- Keeps two bearings apart on the elbow pin of a robot arm, so that one end cap clamps them both.
- The pin is 44.99 mm thick. Distances from the arm's middle plane: outer face of the first bearing's cover ring at 99.3 mm; inner ring of the second bearing at 109.0 mm.
- Only inner rings may be touched. Their shoulders are at least 57 mm across at the first bearing, whose ring widens toward the spacer, and 58 mm at the second.
- A link turns round the first bearing and a lever round the second; neither may rub.
- Clamping force 16 kN. The spacer stands still on the pin.
- 300 a year.

The two bearing faces set the length, 109.0 − 99.3 = 9.7 mm. What remains to choose is the ring's thickness and steel.

I make the outside 55 mm, a little under both shoulders, so the ring presses only on the inner rings and stays clear of everything that turns. The bore is 45.1 mm and slides over the ground pin by hand. Inside its 0.5 mm chamfers each face has about 620 mm², so 16 kN presses with 26 N/mm². That is light work for C45 as delivered.

It is turned from hollow bar. What matters is that the ends are parallel, since a tilted face would cock the bearings when the cap is tightened. Blackening is enough against rust and, unlike paint, leaves the faces true.

CAD program (build123d, mm):

```python
"""Elbow spacer. z = 0 is its end at the first bearing, 99.3 mm from the arm's middle plane; z points away from the arm."""

from build123d import *

LARGE = dict(pin=45, bearing=75, width=20, cup=15.5, seal=68, seal_t=8, spacer=55, hub=75)
SHIELD_T = 0.3
FORK_IN = 65
CHEEK_T = 35
FORK_OUT = FORK_IN + CHEEK_T
BEARING_OUT = FORK_OUT - 1                          # outer face of a fork's bearing
CAP_Y = BEARING_OUT + SHIELD_T
ELBOW_Y = 107
ELBOW_T = 25
ELBOW_B = 23
ON_FLOOR = (Align.CENTER, Align.CENTER, Align.MIN)


def level(z):
    return Plane.XY.offset(z)


def disc(d, z0, z1, at=((0, 0),), plane=Plane.XY, mode=Mode.ADD):
    """Cylinders from z0 to z1 over a plane, in the part being built."""
    with Locations(*[plane.location * Pos(x, y, z0) for x, y in at]):
        Cylinder(d / 2, z1 - z0, align=ON_FLOOR, mode=mode)


def holes(plane, at, d, depth):
    """Holes into the face that the plane lies on."""
    disc(d, -depth, 0, at, plane, Mode.SUBTRACT)


outside = LARGE["spacer"]
bore = LARGE["pin"] + 0.1
length = ELBOW_Y + ELBOW_T - ELBOW_B - CAP_Y
edge = 0.5

with BuildPart() as ring:
    disc(outside, 0, length)
    holes(level(length), [(0, 0)], bore, length)
    chamfer(ring.edges().filter_by(GeomType.CIRCLE), edge)

result = ring.part
```
